The trip magnet of a household circuit breaker needs an iron path outside its coil, from the fixed core at the top to the moving plunger at the bottom. Taking the coil's axis and lower end as datum, the winding is 14.6 mm across and 13.2 mm high; the core's 5.6 mm shank passes down from a 7.6 mm head whose underside is at 15.2 mm; a bobbin 7.2 mm in diameter reaches from below up to 14.2 mm, with a collar whose top is at -2 mm. One 1.12 mm lead runs down 4.3 mm behind the axis and another up 6.7 mm behind it, both already joined to their terminals when this part goes on from the front; housing grooves up to 12.2 mm apart can hold its edges, and 2,000,000 are made a year.

The flux has to pass round the coil with as little air in its way as possible. A U of mild steel strip, 12 mm wide and 1 mm thick, does this in one piece: its back stands 0.3 mm from the winding and its limbs 1 mm above and below it.

The upper limb has a 5.8 mm hole. The core's shank goes through, and its head lies flat on the steel.

The lower limb can't have a closed hole, because the coil's lead already runs down just behind the bobbin. It has a fork 7.4 mm wide, open to the rear, which slides past the lead and leaves 0.1 mm round the bobbin. The bobbin's collar then comes up against its underside. Both limbs end 4.8 mm behind the axis, so the upper lead clears them by 1.3 mm.

Fork and hole are punched in the flat strip before the two bends, in one progressive die. Zinc plating protects the steel from rust.

The part in CadQuery (millimetres):

```python
"""Yoke. X points to the rear, Y up; the coil's axis is at X = COIL_Y, Z = 0, and its lower end at Y = COIL_Z."""

import cadquery as cq

PLAY = 0.1
COIL_Y = -34.6
COIL_Z = 25
BOBBIN_R = 3.6
PLUNGER_L = 10
PLUNGER_Z = 21
STROKE = 3
CORE_D = 5.6
CORE_L = 6.2
CORE_HEAD_H = 0.8
PLUNGER_TOP = PLUNGER_Z + PLUNGER_L
CORE_Z = PLUNGER_TOP + STROKE
CORE_TOP = CORE_Z + CORE_L + CORE_HEAD_H
YOKE = ([(COIL_Y + 4.8, 23.5), (-42.7, 23.5), (-42.7, 39.7), (COIL_Y + 4.8, 39.7)], 1, 12, 1.5)


def strip(points, thickness, width, radius):
    """U-shaped strip, open towards +X, with its centre line through the points."""
    t = thickness / 2
    end = points[0][0]
    x, y0 = points[1]
    y1 = points[2][1]
    outer = (
        cq.Workplane("XY", origin=(x - t, y0 - t, 0))
        .box(end - x + t, y1 - y0 + thickness, width, centered=(False, False, True))
        .edges("|Z and <X")
        .fillet(radius + thickness)
    )
    inner = (
        cq.Workplane("XY", origin=(x + t, y0 + t, 0))
        .box(end - x - t, y1 - y0 - thickness, width, centered=(False, False, True))
        .edges("|Z and <X")
        .fillet(radius)
    )
    return outer.cut(inner)


# fork round the bobbin
fork = (
    cq.Workplane("XZ", origin=(COIL_Y + 5, COIL_Z, 0))
    .slot2D(10 + 2 * (BOBBIN_R + PLAY), 2 * (BOBBIN_R + PLAY))
    .extrude(3)
)
core_hole = (
    cq.Workplane("XZ", origin=(COIL_Y, CORE_TOP, 0))
    .circle(CORE_D / 2 + PLAY)
    .extrude(3, both=True)
)

result = strip(*YOKE).cut(fork).cut(core_hole)
```
